A hinged steel wing at each end of a scraper blade needs a wiping edge on its first straight. That is two per robot, so 600 a year, plus spares.

Measure from the hinge axis along the wing, and up from the floor. The wing's inner face is flat up to a bend at 151 mm, and the steel runs from 14 to 102 mm high. It has M8 threads at 45 and 125 mm, both 58 mm up. A steel strip, 30 mm high and centred on the threads, clamps the wiper. A round rubber heel of 20 mm radius stands on the hinge axis, whose centre is 20 mm in front of the plane of the wing's inner face. Another wiper starts just past the bend.

The edge must touch the concrete, give way over rough spots and follow 12 mm of wear without new parts. Manure, ammonia and hosing are daily.

Natural rubber wipes rough concrete well and resists abrasion. The piece is flat, so a simple steel-rule die cuts outline and slots from 8 mm sheet in one stroke.

It runs from 16.5 to 149.5 mm. The inner end comes within half a millimetre of the heel, so little dung escapes there, and the outer end stops 1.5 mm short of the bend. New, it is 84 mm high and stands on the floor, with 14 mm of free rubber under the steel.

Wear is taken up by two upright slots, 11 mm wide, whose centres run from 58 to 70 mm above the edge. The fitter slackens the screws and lets the lip down by up to 12 mm. Even then 8.5 mm of rubber remains above each slot, and the clamping strip still covers almost all of it.

The model, in FreeCAD:

```python
"""Wing lip."""

import FreeCAD as App
import Part
from FreeCAD import Vector

LIP_H = 84
LIP_WEAR = 12
WING_Z = (14, 102)
WING_BOLTS = (45, 125)
WING_LIP = (16.5, 149.5)
WING_LIP_T = 8
WING_MID = sum(WING_Z) / 2
CLEAR = {3: 3.4, 4: 4.5, 5: 5.5, 6: 6.6, 8: 9, 10: 11, 12: 13.5}


def slot(u, low, high, radius, t):
    """An upright slot, with its end centres at low and high."""
    left, right = u - radius, u + radius
    edges = [
        Part.LineSegment(Vector(right, low, 0), Vector(right, high, 0)),
        Part.Arc(Vector(right, high, 0), Vector(u, high + radius, 0), Vector(left, high, 0)),
        Part.LineSegment(Vector(left, high, 0), Vector(left, low, 0)),
        Part.Arc(Vector(left, low, 0), Vector(u, low - radius, 0), Vector(right, low, 0)),
    ]
    wire = Part.Wire([e.toShape() for e in edges])
    return Part.Face(wire).extrude(Vector(0, 0, t))


def lip(start, end, t, bolts, z):
    """A rubber lip, whose slots let it down as it wears."""
    rubber = Part.makeBox(end - start, LIP_H, t, Vector(start, 0, 0))
    for u in bolts:
        rubber = rubber.cut(slot(u, z, z + LIP_WEAR, CLEAR[10] / 2, t))
    return rubber


result = lip(*WING_LIP, WING_LIP_T, WING_BOLTS, WING_MID)
Part.show(result)
```
